- Holds two rear-looking cameras of a drone in line, one above the other; their pictures are compared to judge distance.
- Datum: midway between two frame posts, on their tips; y forward, z up. The posts stand at x ±8 and take 1.7 mm screws from above.
- The cameras look aft and are bonded by their backs, 7 × 7 mm. Upper back: y −9.3, z 26.5. Lower back: y −13.9, z −12.6.
- Between them the bracket passes a deck window, x ±5.8, y −18.6 to −6.2, at z −6.5 to −5.3. It is put in from above with its cameras on, 1 mm forward of its place, and then slid aft, since the lower lens reaches y −19.4.
- Each camera weighs 0.5 g; rotors shake the frame at 105 to 130 Hz.
- Air 0 to 40 °C; one per aircraft, 20,000 a year.

What matters here is aim, not strength: the cameras weigh half a gram each, but their 39 mm spacing and direction must hold. Aluminium doesn't creep, and over 40 K it changes that spacing by only 0.03 mm (22 × 10⁻⁶ × 39.1 × 40). I die-cast it in A380, since both faces then come from one die.

An upright strip 9.0 to 9.3 mm wide and 1.7 mm thick carries both cameras. It leaves at least 1 mm beside each 7 mm base, and 1.2 mm on each side in the deck window. Between the cameras it slopes aft to bridge the 4.6 mm between their backs, and there it is 1.4 mm thick.

A table runs forward from the strip to the posts, 1.9 mm thick at the strip and 1.5 mm at its front, and widens to 21.2 mm round the two screw holes. The holes are 2.5 mm for 1.7 mm screws, which leaves room to set the bracket straight before tightening. They lie across the die's opening, so they are drilled. From above they are spot-faced 4.4 mm wide, down to 1.5 mm: on the top's 2° slope a 3.2 mm screw head would bear on one edge only, with a gap of 0.11 mm at the other.

The die opens fore and aft, and the table's top and underside run 10 mm that way. With both of them level they would drag in the die, and sharp corners at the strip would start cracks. So the bracket lies tilted in the die, whose front half draws forward and 1° downward: the underside has 1° of draft and still stays level on the posts. The top slopes 2° down toward the front, which leaves it 1° too, and the corners at the strip have a 1 mm radius. The strip's ends can also stay level, if the rear half forms the upper one and the front half the lower. The side edges of table and strip have 1.1° of draft. The table widens by 5.9 mm on each side round the screw holes, and the front half would lock behind that. So the rear half reaches forward past the strip and forms the side edges up to there, which widen toward the front; the outermost edges, in the front half, narrow toward it.

The model, in CadQuery:

```python
"""Tail bracket. The origin is the airframe's; the brief's datum lies at (0, -40.8, 41)."""

import math
import cadquery as cq

REAR_LENSES = [(-55.6, 67.5), (-60.2, 28.4)]
TAIL_POST = (8, -40.8)
TAIL_BRACKET_Z = 41


def tan(degrees):
    return math.tan(math.radians(degrees))


def both(half):
    """A whole outline from its right half."""
    return [*half, *((-x, y) for x, y in reversed(half))]


CAMERA_CHIP = (7, 2.5, 5.6, 5.5)  # a vision camera: base, its height, barrel, whole height
BRACKET_THICK = 1.5


def make_tail_bracket():
    """Carries the two rear cameras."""
    (upper, top), (lower, low) = ((y + CAMERA_CHIP[3], z) for y, z in REAR_LENSES)
    x, y = TAIL_POST
    face = [(upper, top + 3.5), (upper, 39.5), (lower, 33), (lower, low - 3.7)]
    *front, end = ((a + BRACKET_THICK + 0.2, z) for a, z in reversed(face))
    root, tip, seat = end[0], y + 3, TAIL_BRACKET_Z + BRACKET_THICK
    # The die's front half draws forward and 1 degree downward: the table's underside is level, its top slopes 2 degrees
    table = [(root, TAIL_BRACKET_Z), (tip, TAIL_BRACKET_Z), (tip, seat), (root, seat + (tip - root) * tan(2))]
    plan = both([(4.5, lower - 1), (4.7, y - 4.5), (x + 2.6, y - 2.6), (x + 2.5, y + 2.6)])  # the die parts where it is widest

    profile = (
        cq.Workplane("YZ", origin=(-12, 0, 0))
        .polyline([*face, *front, *table, end])
        .close()
        .extrude(24)
        .edges("|X")
        .edges(cq.selectors.BoxSelector((-1, root - 0.1, TAIL_BRACKET_Z - 0.1), (1, root + 0.1, seat + 1)))
        .fillet(1)
    )
    blank = (
        cq.Workplane("XY", origin=(0, 0, 20))
        .polyline(plan)
        .close()
        .extrude(60)
        .edges("|Z")
        .filter(lambda e: abs(e.Center().y - (y - 4.5)) < 0.01)
        .fillet(1)
        .edges("|Z")
        .filter(lambda e: abs(e.Center().x) > x + 2)
        .fillet(2)
    )
    bracket = profile.intersect(blank)

    # drilled, and spot-faced for the screw's head
    drill = cq.Workplane("XY", origin=(0, 0, TAIL_BRACKET_Z - 1)).pushPoints([(x, y), (-x, y)]).circle(2.5 / 2).extrude(4)
    spot_face = cq.Workplane("XY", origin=(0, 0, seat)).pushPoints([(x, y), (-x, y)]).circle(4.4 / 2).extrude(2)
    return bracket.cut(drill).cut(spot_face)


result = make_tail_bracket()
```
